Each rotor drive of a toy quadcopter sits in a round drum that needs a lid against fingers and grass. Datum: the rotor axis, x toward the motor, z above ground.

1. The drum's rim is at z 34. Its mouth has a radius of 12.3, with a bulge of radius 4.35 centred on x 11.7.
2. Ledges inside the drum at 62, 114, 246 and 298° have undersides at z 28.7 and inner radius 11.8. Each spans 14°.
3. A 20.7 mm gear turns at z 29.8 to 32.3, its hub up to z 33.2.
4. The rotor's neck, 7.2 mm across here, passes through the lid and turns at up to 5,500 rpm.
5. Motor and gears need cooling air.
6. It goes on by hand without tools, and stays on in a crash.
7. 400,000 a year.

A lid fitted 400,000 times a year should just snap on. It is a 1.1 mm ABS plate with four hooks that reach down past the gear to the drum's ledges.

Each hook is about 0.9 mm thick and 5.35 mm long, and bends 0.4 mm to pass its ledge. The strain is 1.5 x 0.9 x 0.4 / 5.35² = 1.9%, which ABS takes for a few fittings. The hooks' inner faces stay about 0.5 mm clear of the gear's teeth.

The rim is notched above each hook. The mould's steel passes through these notches to form the barbs, so it needs no slides.

Two curved lips, one opposite the motor and one in the bulge, centre the lid in the drum. The centre hole is 9 mm, which leaves 0.9 mm round the neck, and a low raised ring surrounds it. Eight windows between ring and rim let air through. A small hole lies over the motor's shaft.

CAD program (CadQuery, mm):

```python
"""Gear cover."""

import math
import cadquery as cq

WALL = 1.0
DRAFT = 1.0
SHUT_OFF = 3.0
DRUM_R, DRUM_TOP, BULGE_R = 13.4, 34, 5.4
COVER_R, COVER_TOP, COVER_HOLE = 12.7, 35.1, 9
HOOKS, HOOK_W, HOOK_R, HOOK_BARB, LEDGE_Z = (62, 114, 246, 298), 1.6, 11.75, 0.45, 28.7  # the hooks stand under the cover's rim notches
MODULE = 0.35
PINION_TEETH = 9
GEAR_TEETH = 58
MOTOR_X = MODULE * (PINION_TEETH + GEAR_TEETH) / 2


def drafted(x, radius, z0, z1, angle=DRAFT):
    """A disc raised from z0 to z1, its wall leaning in by the draft angle."""
    top = radius - (z1 - z0) * math.tan(math.radians(angle))
    return cq.Workplane(obj=cq.Solid.makeCone(radius, top, z1 - z0, cq.Vector(x, 0, z0), cq.Vector(0, 0, 1)))


def sector(profile, middle, arc):
    """An outline in (radius, z), revolved about z through arc degrees round the direction middle."""
    solid = cq.Workplane("XZ").polyline(profile).close().revolve(arc, (0, 0, 0), (0, 1, 0))
    return solid.rotate((0, 0, 0), (0, 0, 1), middle - arc / 2)


def slab(half, root, tip):
    """All within half of the plane x = 0 at the height tip, and more toward root: it tapers a hook's sides."""
    wide = half + abs(root - tip) * math.tan(math.radians(SHUT_OFF))
    return (
        cq.Workplane("XZ")
        .polyline([(-half, tip), (half, tip), (wide, root), (-wide, root)])
        .close()
        .extrude(100, both=True)
    )


def cover_hooks(profile):
    """A profile in (radius, z) at each hook of the gear cover."""
    hook = sector(profile, 90, 30).intersect(slab(HOOK_W / 2, COVER_TOP + 1, LEDGE_Z - 2))
    return [hook.rotate((0, 0, 0), (0, 0, 1), turn - 90) for turn in HOOKS]


# The drum's plan with its bulge over the pinion
bulge = drafted(MOTOR_X, BULGE_R - 0.55, DRUM_TOP, COVER_TOP).rotate((MOTOR_X, 0, 0), (MOTOR_X, 0, 1), 180)
cover = drafted(0, COVER_R, DRUM_TOP, COVER_TOP).union(bulge)
cover = cover.faces(">Z").edges().fillet(0.6)

# raised ring round the neck
ring = (
    cq.Workplane("XZ")
    .polyline([(0, COVER_TOP), (5.8, COVER_TOP), (5.4, COVER_TOP + 0.4), (0, COVER_TOP + 0.4)])
    .close()
    .revolve(360, (0, 0, 0), (0, 1, 0))
)
cover = cover.union(ring)

floor = cq.Workplane("XY", origin=(0, 0, DRUM_TOP))
cover = cover.cut(floor.circle(COVER_HOLE / 2).extrude(2))
cover = cover.cut(floor.center(MOTOR_X, 0).circle(0.9).extrude(2))
window_plan = (
    cq.Sketch()
    .polygon([(6.5, -1.05), (9.1, -1.55), (9.1, 1.55), (6.5, 1.05), (6.5, -1.05)])
    .vertices()
    .fillet(0.4)
)
window = cq.Workplane("XY", origin=(0, 0, DRUM_TOP)).placeSketch(window_plan).extrude(2)
for turn in range(0, 360, 45):
    cover = cover.cut(window.rotate((0, 0, 0), (0, 0, 1), turn))

for notch in cover_hooks([(HOOK_R - 0.08, DRUM_TOP - 0.5), (COVER_R + 1, DRUM_TOP - 0.5), (COVER_R + 1, COVER_TOP + 0.5), (HOOK_R - 0.12, COVER_TOP + 0.5)]):
    cover = cover.cut(notch)

# Hooks and locating lips
catch = LEDGE_Z - 0.05
for hook in cover_hooks([(HOOK_R - 0.97, DRUM_TOP + 0.4), (HOOK_R - 0.8, catch - 1.3), (HOOK_R, catch - 1.3), (HOOK_R + HOOK_BARB, catch - 0.3), (HOOK_R + HOOK_BARB, catch), (HOOK_R, catch), (HOOK_R - 0.07, DRUM_TOP + 0.4)]):
    cover = cover.union(hook)
for x, radius, turn, arc in ((0, DRUM_R - WALL - 0.2, 180, 60), (MOTOR_X, BULGE_R - WALL - 0.15, 0, 150)):
    lip = [(radius - 0.95, DRUM_TOP + 0.1), (radius - 0.9, DRUM_TOP - 1), (radius - 0.25, DRUM_TOP - 1), (radius, DRUM_TOP - 0.6), (radius, DRUM_TOP + 0.1)]
    cover = cover.union(sector(lip, turn, arc).translate((x, 0, 0)))

result = cover
```
